This part closes a servo motor's rear to IP65, carries a bearing and encloses encoder and terminals; 5,000 a year. Distances run rearward from the joint with the housing. The housing has a 130 H7 bore, 9 deep, and M6 threads at 56.6 sideways and 41.1 up and down. A 3 mm dowel stands 4 out of its joint face, 38 to the right and 57.5 up as seen from the shaft end. The 47 x 14 bearing lies from -5 to 9, floating on a spring 2.2 high, and brings 260 N across. A 56 mm encoder occupies 27 to 60; its spring arm is screwed down at 17, with M3 screws 36.5 sideways and 7.5 up and down. A cover with a 99.92 spigot, 6.5 long, closes the end at 102 with M4 screws on a radius of 54, at 27 sideways and 46.8 up and down. A 55 x 88 lid lies 72.5 above the axis, centred at 57.5, on M3 screws 45 x 78 apart. A 24 x 7.5 socket housing comes through from the winding and is clipped beside an M4 earth terminal.

Bearing wall, encoder barrel and terminal box are one casting, so no joint between them can leak. Screw ribs and the 8 mm plate at the joint are heavy beside walls of 4 to 6 mm, which suits A356 in a gravity die; one slide forms the box from above.

The spigot has 0.04 of play in the housing and a groove with a floor of 126.8. That leaves 1.6 for an O-ring of 2, a squeeze of 20%. The bearing bore ends in a floor at 11.2, where the spring stands.

A 32 x 12 slot through the bearing wall passes the socket housing with room for a grommet. Two windows in the box floor keep power and signal leads apart. Four bosses for the spring arm are faced in one turning cut, out to a radius of 46.5, and the barrel's 98 bore clears that cut. A boss in the box takes the earth screw, and a pad beside it carries the socket's clip.

The model, in FreeCAD:

```python
"""Rear shield. z runs along the motor's axis toward the shaft end, and y up. The joint with the housing lies at z = -200, so a place 10 behind it is z = -210."""

import math
import FreeCAD as App
import Part
from FreeCAD import Vector

DRAFT = 0.6  # long walls
SHORT_DRAFT = 3  # ribs, pockets and pins
GRAVITY_STOCK = 1
LEAD_IN = 0.5
EDGE_BREAK = 0.3  # on the cut edges of housing and shield that a hand meets
TAPS = {3: (0.5, 2.5), 4: (0.7, 3.3), 5: (0.8, 4.2), 6: (1, 5), 8: (1.25, 6.8)}  # pitch, core drill
CLEAR = {3: 3.4, 4: 4.5, 5: 5.5, 6: 6.6}  # ISO 273 medium
FLANGE = 140
BODY_Z, TUBE_D, FLATS = -200, 137, 138
SIDE_FLAT, TOP_FLAT = 49, 46
CORNER_RIB, CORNER_RIB_FOOT = (41, 61.8), (45.5, 49)
BODY_SCREW_R, BODY_SCREW_ANGLE, SCREW_RIB_R = 70, 36, 6
BODY_BLEND = 1.5
DOWEL_D, DOWEL_L, DOWEL_AT, DOWEL_IN = 3, 10, (38, 57.5), 6
REGISTER_D = 130
REAR_BEARING, REAR_BEARING_Z = (20, 47, 14), -195  # 6204
SHIELD_Z, CONE_D, CONE_Z, CONE_BLEND = -208, 129, -214, 2
BARREL_D, BARREL_Z, BARREL_BORE = 107, -302, 98
COVER_SCREW_R, COVER_SCREW_ANGLE, EAR_R = 54, 60, 5
COVER_THREAD = 10
COVER_DRILL = 13
SPIGOT_L, SPIGOT_BORE, SPIGOT_PLAY = 8, 121, 0.04
REAR_WALL, REAR_HUB_D, REAR_HUB_Z, TAIL_HOLE = (-207, -212), 56, (-194, -215), 30
WAVE_SPRING = (46.6, 36, 0.6, 2.2)
NECK_POCKET_R, NECK_POCKET_W, NECK_POCKET_ARC, NECK_POCKET_Z = 56, 7, 44, -214
LEAD_WINDOW, LEAD_WINDOW_Y = (32, 12), 37.7  # the winding's socket passes through its grommet
ARM_SCREW_AT, ARM_BOSS_D, ARM_BOSS_Z, ARM_FACED = (36.5, 7.5), 7, -217, (31, 46.5)  # the bosses are faced between these radii
COVER_REGISTER_D, COVER_REGISTER_L = 100, 7
BIG_GROOVE = (126.8, 2.65, 3)
BOX_W, BOX_Z, BOX_TOP, BOX_CORNER, BOX_WALL = 55, (-301.5, -213.5), 72.5, 3, 4
BOX_L, BOX_MID = BOX_Z[1] - BOX_Z[0], sum(BOX_Z) / 2
LID_SCREWS = (45, 78)
LID_THREAD = 8
LID_DRILL = 10.5
BOX_WINDOW, BOX_WINDOW_Z = (34, 24), (-279, -235)
EARTH_AT, EARTH_BOSS_D, EARTH_Y, EARTH_THREAD = (-16.5, -257), 9, 61, 8  # x, z
COUPLER = (24, 7.5)
SOCKET_L = 22
COUPLER_X, COUPLER_Z, PAD_Y, PAD_W = 9, -246, 55.5, 8  # the socket's wire end, and the pad that it lies on
CLIP_SCREW_X = -7
LID_NOTCH = 4
LID_BOSS = 6


def polar(r, angle):
    return r * math.cos(math.radians(angle)), r * math.sin(math.radians(angle))


def slope(angle):
    return math.tan(math.radians(angle))


def mirrored(x, y):
    return [(x, y), (-x, y), (-x, -y), (x, -y)]


def upright(x, y, z):
    """A plane at a point, facing along z."""
    return App.Placement(Vector(x, y, z), App.Rotation())


def level(y, x=0, z=0):
    """A level plane at height y, facing up; its axes are x and -z."""
    return App.Placement(Vector(x, y, z), App.Rotation(Vector(1, 0, 0), -90))


def wire(runs):
    """A wire of lines (two points) and arcs (three points)."""
    return Part.Wire([(Part.Arc(*run) if len(run) == 3 else Part.LineSegment(*run)).toShape() for run in runs])


def outline(corners, plane):
    """A polygon; a corner with a third number is rounded by it."""
    points = [plane.multVec(Vector(corner[0], corner[1], 0)) for corner in corners]
    bends = []
    for i, point in enumerate(points):
        if len(corners[i]) == 2:
            bends.append([point])
            continue
        radius = corners[i][2]
        back = (points[i - 1] - point).normalize()
        ahead = (points[(i + 1) % len(points)] - point).normalize()
        half = back.getAngle(ahead) / 2
        reach = radius / math.tan(half)
        middle = point + (back + ahead).normalize() * (radius / math.sin(half) - radius)
        bends.append([point + back * reach, middle, point + ahead * reach])
    runs = []
    for bend, following in zip(bends, bends[1:] + bends[:1]):
        if len(bend) == 3:
            runs.append(bend)
        if bend[-1].distanceToPoint(following[0]) > 1e-6:
            runs.append([bend[-1], following[0]])
    return wire(runs)


def revolved(corners):
    """A solid turned about the axis, from (radius, z) corners."""
    section = outline(corners, App.Placement(Vector(), App.Rotation(Vector(1, 0, 0), 90)))
    return Part.Face(section).revolve(Vector(), Vector(0, 0, 1), 360)


def loft(start, end):
    return Part.makeLoft([start, end], True, True)


def plug(plane, size, radius, amount, taper):
    """A rounded rectangle, extruded by amount along the plane's normal and drawn in by taper."""
    ends = []
    for height, inset in ((0, 0), (amount, abs(amount) * slope(taper))):
        corners = mirrored(size[0] / 2 - inset, size[1] / 2 - inset)
        ends.append(outline([(x, y, radius - inset) for x, y in corners], plane * upright(0, 0, height)))
    return loft(*ends)


def face_in(part, normal, height):
    """The largest face of a part that lies in a plane."""
    faces = [face for face in part.Faces if all(abs(v.Point.dot(normal) - height) < 0.01 for v in face.Vertexes)]
    return max(faces, key=lambda face: face.Area)


def drilling(d, depth, thread=0, thread_depth=0):
    """A blind hole that goes down from z = 0 and ends in the drill's point; a thread is drawn at its major diameter."""
    mouth = [(thread / 2, 0), (thread / 2, -thread_depth), (d / 2, -thread_depth)] if thread else [(d / 2, 0)]
    return revolved([(0, 0), *mouth, (d / 2, -depth), (0, -depth - d / 2 * slope(20))])


def tapping(thread, thread_depth, depth):
    return drilling(TAPS[thread][1], depth, thread, thread_depth)


BODY_SCREWS = mirrored(*polar(BODY_SCREW_R, BODY_SCREW_ANGLE))
COVER_SCREWS = mirrored(*polar(COVER_SCREW_R, COVER_SCREW_ANGLE))
LID_HOLES = mirrored(LID_SCREWS[0] / 2, LID_SCREWS[1] / 2)
ARM_SCREWS = mirrored(*ARM_SCREW_AT)
CLIP_Z = COUPLER_Z - SOCKET_L / 2


def measure(side, point):
    """How far a point lies outside a side, and the side's normal there. A side is a line (from, to) or a circle (centre, radius)."""
    if isinstance(side[1], Vector):
        normal = Vector(side[1].y - side[0].y, side[0].x - side[1].x, 0).normalize()
        return (point - side[0]).dot(normal), normal
    return (point - side[0]).Length - side[1], (point - side[0]).normalize()


def along(side, start, end):
    """The run of a side between two points."""
    if isinstance(side[1], Vector):
        return [start, end]
    a, b = start - side[0], end - side[0]
    return [start, side[0] + (a + b).normalize() * a.Length, end]


def rounding(a, b, radius, near, grow):
    """The arc between two sides, near their corner; the radius is positive in a root and negative on a tip."""
    centre = near
    for _ in range(30):
        (da, na), (db, nb) = measure(a, centre), measure(b, centre)
        da, db = radius - da, radius - db
        det = na.x * nb.y - na.y * nb.x
        centre = centre + Vector((da * nb.y - db * na.y) / det, (na.x * db - nb.x * da) / det, 0)
    reach = grow - radius
    return [centre + na * reach, centre + (na + nb).normalize() * reach, centre + nb * reach]


def quartered(sides, corners, start, end, grow, z):
    """A closed outline from its first quarter, grown outward; sides that meet at a corner of radius 0 are tangent."""
    runs, last = [], start
    for side, following, (x, y, radius) in zip(sides, sides[1:], corners):
        near = Vector(x, y, 0)
        if radius:
            bend = rounding(side, following, radius, near, grow)
            runs += [along(side, last, bend[0]), bend]
        else:
            bend = [near + measure(side, near)[1] * grow]
            runs.append(along(side, last, bend[0]))
        last = bend[-1]
    runs.append(along(sides[-1], last, end))
    runs += [[Vector(-p.x, p.y, 0) for p in reversed(run)] for run in reversed(runs)]
    runs += [[Vector(-p.x, -p.y, 0) for p in run] for run in runs]
    return wire([[p + Vector(0, 0, z) for p in run] for run in runs])


def body_outline(z):
    """The ribbed section of the housing's body, which the plate continues. Its flanks lean to suit the housing's die, which parts at x = 0; this part's die opens along z."""
    grow = (SHIELD_Z - z) * slope(1)
    flat, lean = FLATS / 2, slope(SHORT_DRAFT)
    tube = (Vector(), TUBE_D / 2)
    screw = Vector(*BODY_SCREWS[0], 0)
    touch = screw + Vector(*polar(SCREW_RIB_R, 90 - SHORT_DRAFT), 0)
    side_tip = Vector(flat, SIDE_FLAT / 2, 0)
    top_tip = Vector(TOP_FLAT / 2, flat - TOP_FLAT / 2 * slope(DRAFT), 0)
    rib_tip = Vector(*CORNER_RIB, 0)
    sides = [
        (Vector(flat, 0, 0), side_tip),
        (side_tip, Vector(0, SIDE_FLAT / 2 + flat * lean, 0)),
        tube,
        (screw, SCREW_RIB_R),
        (touch, touch + Vector(-15, 15 * lean, 0)),
        tube,
        (Vector(*CORNER_RIB_FOOT, 0), rib_tip),
        (rib_tip, Vector(0, CORNER_RIB[1] + CORNER_RIB[0] * lean, 0)),
        tube,
        (Vector(TOP_FLAT / 2 + flat * lean, 0, 0), top_tip),
        (top_tip, Vector(0, flat, 0)),
    ]
    root, tip = BODY_BLEND + 1, -1.2
    corners = [
        (side_tip.x, side_tip.y, tip),
        (63.9, 24.8, root),
        (58.6, 35.5, root),
        (touch.x, touch.y, 0),
        (49.3, 47.5, root),
        (44.4, 52.2, root),
        (rib_tip.x, rib_tip.y, tip),
        (28.1, 62.5, root),
        (23.2, 64.4, root),
        (top_tip.x, top_tip.y, tip),
    ]
    end = Vector(0, flat + grow / math.cos(math.radians(DRAFT)), 0)
    return quartered(sides, corners, Vector(flat + grow, 0, 0), end, grow, z)


def bored(profile):
    """The room that a boring tool clears inside a profile."""
    return revolved([(0, profile[0][1]), *profile, (0, profile[-1][1])])


def barrel_r(z):
    return BARREL_D / 2 + (z - BARREL_Z) * slope(DRAFT)


def box_half(z):
    return BOX_W / 2 + (z - BOX_Z[0]) * slope(DRAFT)


def neck_plan(end):
    """Seen from above, from the box's front corners to z = end; its sides open toward the plate."""
    start = BOX_Z[1] - BOX_CORNER
    half = lambda z: box_half(start) + (z - start) * slope(SHORT_DRAFT + 1)
    return [(x * half(z), -z) for x, z in ((1, start - 1), (1, end), (-1, end), (-1, start - 1))]


def barrel_outline(z):
    """The barrel's section, with its four screw ribs."""
    grow = (z - BARREL_Z + GRAVITY_STOCK) * slope(DRAFT)
    r = BARREL_D / 2
    tube, ear = (Vector(), r), (Vector(*COVER_SCREWS[0], 0), EAR_R)
    corners = [(*polar(r, COVER_SCREW_ANGLE + side * 5), 1.5) for side in (-1, 1)]
    return quartered([tube, ear, tube], corners, Vector(r + grow, 0, 0), Vector(0, r + grow, 0), grow, z)


def notched_corners(wall, boss, inset):
    """The box's plan, drawn in by wall, with a notch that passes each lid screw at the distance boss."""
    wall, boss = wall + inset, boss + inset
    x, y, (sx, sy) = BOX_W / 2 - wall, BOX_L / 2 - wall, LID_HOLES[0]
    corner = [(x, sy - boss, 1.2 - inset), (sx - boss, sy - boss, LID_NOTCH - 0.5 + inset), (sx - boss, y, 1.2 - inset)]
    return [(u * a, v * b, r) for u, v in mirrored(1, 1) for a, b, r in corner[:: u * v]]


def neck_pocket(z):
    """A slot along an arc, which widens toward the plate."""
    r, w = NECK_POCKET_R, NECK_POCKET_W / 2 + (z - NECK_POCKET_Z) * slope(SHORT_DRAFT)
    a, b = 90 - NECK_POCKET_ARC / 2, 90 + NECK_POCKET_ARC / 2
    outer = [Vector(*polar(r + w, angle), z) for angle in (a, 90, b)]
    inner = [Vector(*polar(r - w, angle), z) for angle in (b, 90, a)]
    tip_b = Vector(*polar(r, b), z) + Vector(*polar(w, b + 90), 0)
    tip_a = Vector(*polar(r, a), z) + Vector(*polar(w, a - 90), 0)
    return wire([outer, [outer[2], tip_b, inner[0]], inner, [inner[2], tip_a, outer[0]]])


def barrel_room():
    """What the rear half of the die cores out: the encoder's room."""
    end, wall = BARREL_Z - 2, REAR_WALL[1]
    return [(0, end), (BARREL_BORE / 2, end), (BARREL_BORE / 2 - (wall - end) * slope(DRAFT), wall, 1.5), (REAR_HUB_D / 2 + 0.5, wall), (REAR_HUB_D / 2 - 2, REAR_HUB_Z[1]), (0, REAR_HUB_Z[1])]


def box_room():
    """What the slide cores out: the box and the two windows in its floor."""
    top, depth = BOX_TOP + 1.5, 35
    room = loft(
        outline(notched_corners(BOX_WALL, LID_BOSS, 0), level(top, 0, BOX_MID)),
        outline(notched_corners(BOX_WALL, LID_BOSS, depth * slope(1.5)), level(top - depth, 0, BOX_MID)),
    )
    room = room.cut(Part.makeCone(barrel_r(BARREL_Z), barrel_r(SHIELD_Z), SHIELD_Z - BARREL_Z, Vector(0, 0, BARREL_Z)))
    earth_r = EARTH_BOSS_D / 2
    room = room.cut(Part.makeCone(earth_r, earth_r + 15 * slope(SHORT_DRAFT), 15, Vector(EARTH_AT[0], EARTH_Y, EARTH_AT[1]), Vector(0, -1, 0)))
    pad_end = COUPLER_X + COUPLER[0] / 2 - 2
    room = room.cut(plug(level(PAD_Y, (EARTH_AT[0] + pad_end) / 2, CLIP_Z), (pad_end - EARTH_AT[0], PAD_W), 2, -10, -SHORT_DRAFT))
    for z in BOX_WINDOW_Z:
        room = room.fuse(plug(level(EARTH_Y, 0, z), BOX_WINDOW, 5, -25, SHORT_DRAFT))
    return room.removeSplitter()


def shield_casting():
    """Rear shield, encoder barrel and terminal box in one casting, with their machining stock."""
    rear, front = BOX_Z
    spigot, seat, hub = REGISTER_D / 2 + GRAVITY_STOCK, REAR_BEARING[1] / 2 - GRAVITY_STOCK, REAR_HUB_D / 2
    seat_z = REAR_BEARING_Z - REAR_BEARING[2] - WAVE_SPRING[3] + GRAVITY_STOCK

    # between box and plate, inside the plate's outline
    neck = loft(body_outline(front - BOX_CORNER - 1), body_outline(SHIELD_Z))
    neck = neck.common(Part.Face(outline(neck_plan(SHIELD_Z), level(40))).extrude(Vector(0, 40, 0)))

    casting = loft(body_outline(SHIELD_Z), body_outline(BODY_Z + GRAVITY_STOCK))
    casting = casting.fuse(revolved([(0, SHIELD_Z), (CONE_D / 2, SHIELD_Z), (barrel_r(CONE_Z) + 0.3, CONE_Z, CONE_BLEND), (barrel_r(CONE_Z) - 0.5, CONE_Z - 4), (0, CONE_Z - 4)]))
    for x, y in BODY_SCREWS:
        casting = casting.cut(Part.makeCone(8, 6.5, 4, Vector(x, y, SHIELD_Z - 4)))  # room for the screw heads
    casting = casting.fuse(loft(barrel_outline(BARREL_Z - GRAVITY_STOCK), barrel_outline(SHIELD_Z)))
    box = outline([(x * box_half(z), -z, BOX_CORNER) for x, z in ((1, rear), (1, front), (-1, front), (-1, rear))], level(40))
    casting = casting.fuse(Part.Face(box).extrude(Vector(0, BOX_TOP + GRAVITY_STOCK - 40, 0)))
    casting = casting.fuse(neck)
    tip = BODY_Z + SPIGOT_L + GRAVITY_STOCK
    casting = casting.fuse(revolved([(0, BODY_Z), (spigot + 0.2, BODY_Z), (spigot, tip), (0, tip)])).removeSplitter()
    casting = casting.cut(revolved([
        (0, tip + 1), (SPIGOT_BORE / 2 + 0.5, tip + 1), (SPIGOT_BORE / 2, BODY_Z - 3, 2), (50, REAR_WALL[0], 3), (hub + 0.7, REAR_WALL[0], 2), (hub, REAR_HUB_Z[0] + GRAVITY_STOCK),
        (seat + 0.2, REAR_HUB_Z[0] + GRAVITY_STOCK), (seat - 0.4, seat_z), (TAIL_HOLE / 2 - GRAVITY_STOCK, seat_z), (TAIL_HOLE / 2 - GRAVITY_STOCK - 0.3, REAR_HUB_Z[1]), (0, REAR_HUB_Z[1]),
    ]))
    casting = casting.cut(revolved(barrel_room()))
    boss_w = ARM_BOSS_D + 0.6
    for x, y in ARM_SCREWS:
        plane = upright(x + math.copysign(5, x), y, REAR_WALL[1] + 1)
        casting = casting.fuse(plug(plane, (10 + boss_w, boss_w), boss_w / 2, ARM_BOSS_Z - GRAVITY_STOCK - REAR_WALL[1] - 1, SHORT_DRAFT))
    casting = casting.cut(plug(upright(0, LEAD_WINDOW_Y, REAR_WALL[0] + 1), LEAD_WINDOW, LEAD_WINDOW[1] / 2, REAR_WALL[1] - REAR_WALL[0] - 1, SHORT_DRAFT))
    casting = casting.cut(loft(neck_pocket(NECK_POCKET_Z), neck_pocket(BODY_Z)))  # cores out the heavy place ahead of the box
    return casting.cut(box_room()).removeSplitter()


def shield_spigot():
    """From the spigot's end back to the joint face."""
    r, tip = (REGISTER_D - SPIGOT_PLAY) / 2, BODY_Z + SPIGOT_L
    return [(r - LEAD_IN, tip), (r, tip - LEAD_IN), (r, BODY_Z)]


def shield_bearing_bore():
    r, mouth, floor = REAR_BEARING[1] / 2, REAR_HUB_Z[0], REAR_BEARING_Z - REAR_BEARING[2] - WAVE_SPRING[3]
    return [(r + LEAD_IN, mouth), (r, mouth - LEAD_IN), (r, floor), (TAIL_HOLE / 2, floor), (TAIL_HOLE / 2, REAR_HUB_Z[1] - 0.5)]


def shield_cover_bore():
    r, step = COVER_REGISTER_D / 2, BARREL_Z + COVER_REGISTER_L
    return [(r + 0.4, BARREL_Z), (r, BARREL_Z + 1.2), (r, step), (r - 1.5, step + 1.5)]


def shield_arm_seats():
    """The faces of the four bosses that carry the torque arm."""
    inner, outer = ARM_FACED
    return [(outer + 0.5, ARM_BOSS_Z - GRAVITY_STOCK - 0.5), (outer, ARM_BOSS_Z), (inner, ARM_BOSS_Z)]


tip, (floor, width, gap) = BODY_Z + SPIGOT_L, BIG_GROOVE
shield = shield_casting()
shield = shield.cut(revolved([(0, REAR_HUB_Z[0]), (REAR_HUB_D / 2 + 3, REAR_HUB_Z[0]), (REAR_HUB_D / 2 + 3, tip), *shield_spigot(), (FLANGE, BODY_Z), (FLANGE, tip + 5), (0, tip + 5)]))
shield = shield.cut(revolved([(floor / 2, BODY_Z + gap), (FLANGE, BODY_Z + gap), (FLANGE, BODY_Z + gap + width), (floor / 2, BODY_Z + gap + width)]))
shield = shield.common(Part.makeBox(2 * FLANGE, FLANGE + BOX_TOP, FLANGE, Vector(-FLANGE, -FLANGE, BARREL_Z)))
for profile in (shield_bearing_bore(), shield_cover_bore(), shield_arm_seats()):
    shield = shield.cut(bored(profile))

holes = []
for x, y in BODY_SCREWS:
    holes.append(Part.makeCylinder(CLEAR[6] / 2, BODY_Z - SHIELD_Z + 1, Vector(x, y, BODY_Z), Vector(0, 0, -1)))
holes.append(drilling(DOWEL_D + 0.2, DOWEL_L - DOWEL_IN + 1).translated(Vector(*DOWEL_AT, BODY_Z)))
for x, y in ARM_SCREWS:
    holes.append(Part.makeCylinder(3 / 2, REAR_WALL[0] - ARM_BOSS_Z + 1, Vector(x, y, ARM_BOSS_Z)))
for x, y in COVER_SCREWS:
    place = App.Placement(Vector(x, y, BARREL_Z), App.Rotation(Vector(1, 0, 0), 180))
    holes.append(tapping(4, COVER_THREAD, COVER_DRILL).transformed(place.toMatrix()))
for x, z in LID_HOLES:
    holes.append(tapping(3, LID_THREAD, LID_DRILL).transformed(level(BOX_TOP, x, BOX_MID + z).toMatrix()))
holes.append(tapping(4, EARTH_THREAD, EARTH_THREAD + 2.5).transformed(level(EARTH_Y, *EARTH_AT).toMatrix()))
holes.append(Part.makeCylinder(3 / 2, PAD_Y - BARREL_BORE / 2 + 3, Vector(CLIP_SCREW_X, PAD_Y, CLIP_Z), Vector(0, -1, 0)))
for hole in holes:
    shield = shield.cut(hole)
shield = shield.removeSplitter()

joint = face_in(shield, Vector(0, 0, 1), BODY_Z)
end = face_in(shield, Vector(0, 0, 1), BARREL_Z)
rim = face_in(shield, Vector(0, 1, 0), BOX_TOP)
rim_wires = sorted(rim.Wires, key=lambda loop: loop.Length)[-2:]  # the box's outside and inside
result = shield.makeChamfer(EDGE_BREAK, [edge for loop in (joint.OuterWire, end.OuterWire, *rim_wires) for edge in loop.Edges])
Part.show(result)
```
